Your part hangs a 1.1 kg heater on a 35 mm top-hat rail. It pushes on by hand, and comes off when the heater is pressed down and tilted. Datum: middle of the rail's front face.

- Rail: 35 high, lips 1 or 1.5 thick, 6 mm free behind them.
- Heater: a flat metal seat 38.6 wide between low shoulders, one M4 screw at the datum's height. The wall may reach 110 °C.
- Spring: a strip loop 4.5 wide, 37.7 long and 10.63 high when preloaded. It stands on the rail's upper edge and lifts the clip. Two 1.5 x 8 pins through its end loops keep it in and stop it after about 2.4 mm of rise. The loops are 5.8 inside, centres 30 apart and 3.9 above the spring's underside.

Loads: 100 N from the spring, and 90 N pulling the upper edge off the rail. 20,000 a year.

Constant spring load on a 110 °C wall would make plastic creep. Hooks, seat and spring pocket share one outline, so I extrude it in aluminium 6063-T6, saw it to 38 mm, drill it and mill the pocket's floor open.

The plate is 3.7 thick. Both hooks leave a 1.7 slot, enough for either lip. The upper one reaches 2.2 down, since it takes the outward pull. The lower one reaches 1.5 and has a 27° ramp, so that pushing the heater home draws it down against the spring. Its sloping floor wedges the lip against the plate.

The pocket above the upper hook is 4.8 x 10.65, which keeps the spring preloaded. Its floor is open where the rail's edge enters. The outer wall and roof are 2 thick, the wall towards the heater 1.8. That wall is the weakest: under the roof it carries 90 x 11.5 + 100 x 3.3 = 1,365 Nmm, or 1,365/(38 x 1.8²/6) = 67 MPa, low for this alloy. Pin holes 28 apart, 4.2 above the pocket floor, set the stop.

The part in CadQuery (millimetres):

```python
"""Rail clip."""

from math import radians, tan
import cadquery as cq

M4_CLEAR = 4.5
RAIL_RECESS = 35.2
CLIP_W = 38
CLIP_T = 3.7
CLIP_OUT = 5.4
LIP_SLOT, HOOK_T, HOOK_REACH = 1.7, 2, 2.2  # for lips of 1 and 1.5
CATCH_REACH, CATCH_RAMP, WEDGE_W, WEDGE_H = 1.5, 27, 0.9, 0.6  # the lower hook's floor wedges the lip against the plate
SPRING_W = 4.5
POCKET_X, POCKET_W, POCKET_H, POCKET_LOW = 0.5, SPRING_W + 0.3, 10.65, 17.1  # the rail lifts the spring 0.45 off the pocket's floor
HOOK_BACK = POCKET_X + POCKET_W / 2 + HOOK_T
PIN_D = 1.5
PIN_PITCH = 28
PIN_UP = 21.3

edge, top = RAIL_RECESS / 2, POCKET_LOW + POCKET_H + HOOK_T
lip, tooth, land = edge - HOOK_REACH, CATCH_REACH - edge, LIP_SLOT + 0.4
toe = tooth - (CLIP_OUT - land) * tan(radians(CATCH_RAMP))


def is_outer(corner):
    c = corner.Center()
    return c.x > HOOK_BACK - 0.1 and (0 < c.y < PIN_UP or c.y < toe - 1)


def is_inner(corner):
    c = corner.Center()
    return c.x > -0.1 and c.y < POCKET_LOW and not is_outer(corner)


clip = (
    cq.Workplane("XY")
    .polyline([
        (-CLIP_T, -edge - HOOK_T), (land, -edge - HOOK_T), (CLIP_OUT, toe - 3), (CLIP_OUT, toe), (land, tooth), (LIP_SLOT, tooth),
        (LIP_SLOT, WEDGE_H - edge), (LIP_SLOT - WEDGE_W, -edge), (0, -edge), (0, edge), (LIP_SLOT, edge), (LIP_SLOT, lip + 0.8),
        (LIP_SLOT + 0.5, lip), (CLIP_OUT, lip), (CLIP_OUT, edge), (HOOK_BACK, edge + 1.5), (HOOK_BACK, top), (-CLIP_T, top),
    ])
    .close()
    .extrude(CLIP_W / 2, both=True)
)
clip = clip.edges("|Z and >Y").fillet(HOOK_T)
clip = clip.edges("|Z").filter(is_inner).fillet(0.2)
clip = clip.edges("|Z").filter(is_outer).fillet(1)

pocket = (
    cq.Workplane("XY")
    .box(POCKET_W, POCKET_H, CLIP_W)
    .edges("|Z")
    .fillet(0.2)
    .translate((POCKET_X, POCKET_LOW + POCKET_H / 2, 0))
)
screw_hole = cq.Workplane("YZ").circle(M4_CLEAR / 2).extrude(CLIP_OUT, both=True)
pin_holes = (
    cq.Workplane("YZ")
    .pushPoints([(PIN_UP, -PIN_PITCH / 2), (PIN_UP, PIN_PITCH / 2)])
    .circle(PIN_D / 2)
    .extrude(CLIP_OUT, both=True)
)

result = clip.cut(pocket).cut(screw_hole).cut(pin_holes)
```
